- Shows from a distance which way a valve stands. It sits on top of the air drive's shaft and turns with it.
- Datum: the drive's flat top.
- Shaft: 16 mm, ends at height 20, with two flats 12 mm apart over its upper 11 mm and an M6 thread in its end. Up to height 6.1 it is 20 mm thick, and the washers and circlip round it are up to 28 mm across and reach height 3.9.
- A plastic screw with a 20.5 mm head holds this part down at height 21.
- Four strips, two yellow and two black, 90° apart, wrap over its rim. Each is up to 9.3 mm wide and 1.2 mm thick, starts 15 mm from the axis, and has a snap hook 5 x 1.8 mm that catches at height 13. They can be swapped to suit the pipes.
- It must not rub on the drive. Fingers may touch it as it turns.
- Outdoors, up to 60 °C; 5,000 a year.

This is a light cap with many small features and hardly any load, so it is moulded in black ABS, against which the yellow strips stand out. Sunlight makes plain ABS brittle, so the colour must be carbon black, which shields it.

It is a smooth drum, 40 mm across and 20 mm high, with a rounded top edge and nothing for fingers to catch on. Its rim stays 1 mm above the drive. The drum is hollow, with a 2.5 mm wall.

The hub follows the shaft's flats with 0.1 mm play each side at its foot, which the draft widens to 0.2 mm at the shaft's end, so the drum can't slip round. It goes right through the top, and the shaft ends 1 mm lower, so the screw clamps the drum and not the shaft.

The strips lie flush in four recesses with dovetailed sides, which keep their edges from lifting. Beside each hook's slot a ledge hangs from the ceiling, and the hook snaps under it. All four places are alike, so the strips can be swapped.

Draft of 0.6° frees the drum from the mould.

CAD program (CadQuery, mm):

```python
"""Indicator. Heights count from its lower rim, 1 mm above the drive's flat top; only SHAFT_H counts from that top."""

from math import radians, tan
import cadquery as cq

DIAL_DRAFT = 0.6
PLAY = 0.1
SHAFT_H = 20
SHAFT_D = 16
SHAFT_FLATS = 12
FLATS_H = 11
DIAL_D, DIAL_H, DIAL_R, DIAL_WALL, DIAL_GAP = 40, 20, 3, 2.5, 1
DIAL_HUB_T, DIAL_RIB_T, DIAL_RIB_AT = 2.5, 1.5, 60
INSERT_W, INSERT_T, INSERT_IN = 8.5, 1.2, 15
DOVETAIL = 1  # each flank of an insert leans so far behind its lip
HOOK_W = 5
HOOK_T = 1.8
CATCH_Z = 12
LEDGE_T = 1.5
DIAL_HUB_Z = SHAFT_H - FLATS_H - DIAL_GAP


def drum(inset):
    """The indicator's outer form, or the same so much smaller all round."""
    r, top = DIAL_D / 2 - inset, DIAL_H - inset
    return (
        cq.Workplane("XZ")
        .polyline([(0, 0), (r, 0), (r - top * tan(radians(DIAL_DRAFT)), top), (0, top)])
        .close()
        .revolve()
        .edges(">Z")
        .fillet(max(DIAL_R - inset, 0.8))
    )


def insert_form():
    half, knee = INSERT_W / 2 + DOVETAIL / 2, DIAL_D / 2 - 2 * INSERT_T
    flank = [(0, half), (knee, half), (DIAL_D / 2 + 0.5, half - DOVETAIL)]
    return (
        cq.Workplane("XY", origin=(0, 0, DIAL_H))
        .polyline([(x, -y) for x, y in flank] + flank[::-1])
        .close()
        .extrude(-DIAL_H, taper=DIAL_DRAFT)
        .cut(cq.Workplane("XY").box(2 * INSERT_IN, DIAL_D, 3 * DIAL_H))
        .cut(drum(INSERT_T))
    )


def flatted(diameter, flats, height):
    """A round with two flats, of the given size at the hub's foot and widening upwards."""
    growth = 2 * height * tan(radians(DIAL_DRAFT))
    top = cq.Workplane("XY", origin=(0, 0, DIAL_HUB_Z + height))
    barrel = top.circle((diameter + growth) / 2).extrude(-height, taper=DIAL_DRAFT)
    slab = top.rect(DIAL_D + growth, flats + growth).extrude(-height, taper=DIAL_DRAFT)
    return barrel.intersect(slab)


ceiling = DIAL_H - DIAL_WALL
dial = drum(0).cut(drum(DIAL_WALL))
dial = dial.union(
    flatted(SHAFT_D + 2 * DIAL_HUB_T, SHAFT_FLATS + 2 * DIAL_HUB_T, DIAL_H - DIAL_HUB_Z - 1)
)

# ribs behind the ends of the flats
for angle in (DIAL_RIB_AT, -DIAL_RIB_AT):
    rib = (
        cq.Workplane("XY", origin=(0, 0, ceiling))
        .transformed(rotate=(0, 0, angle))
        .rect(DIAL_D - DIAL_WALL, DIAL_RIB_T)
        .extrude(DIAL_HUB_Z - ceiling, taper=DIAL_DRAFT)
    )
    dial = dial.union(rib)

dial = dial.cut(flatted(SHAFT_D + 2 * PLAY, SHAFT_FLATS + 2 * PLAY, DIAL_H))

# ledges for the hooks
ledges = (
    cq.Workplane("XY", origin=(0, 0, ceiling))
    .polarArray(INSERT_IN - LEDGE_T / 2, 0, 360, 4)
    .rect(LEDGE_T, HOOK_W - 1)
    .extrude(CATCH_Z + 2 * PLAY - ceiling, taper=DIAL_DRAFT)
)
dial = dial.union(ledges)

pocket = insert_form()
hook_slot = cq.Workplane("XY", origin=(INSERT_IN, 0, DIAL_H - 2 * DIAL_WALL)).box(
    HOOK_T + PLAY, HOOK_W + PLAY, 2 * DIAL_WALL, centered=(False, True, False)
)
for angle in (0, 90, 180, 270):
    dial = dial.cut(pocket.rotate((0, 0, 0), (0, 0, 1), angle))
    dial = dial.cut(hook_slot.rotate((0, 0, 0), (0, 0, 1), angle))

result = dial
```
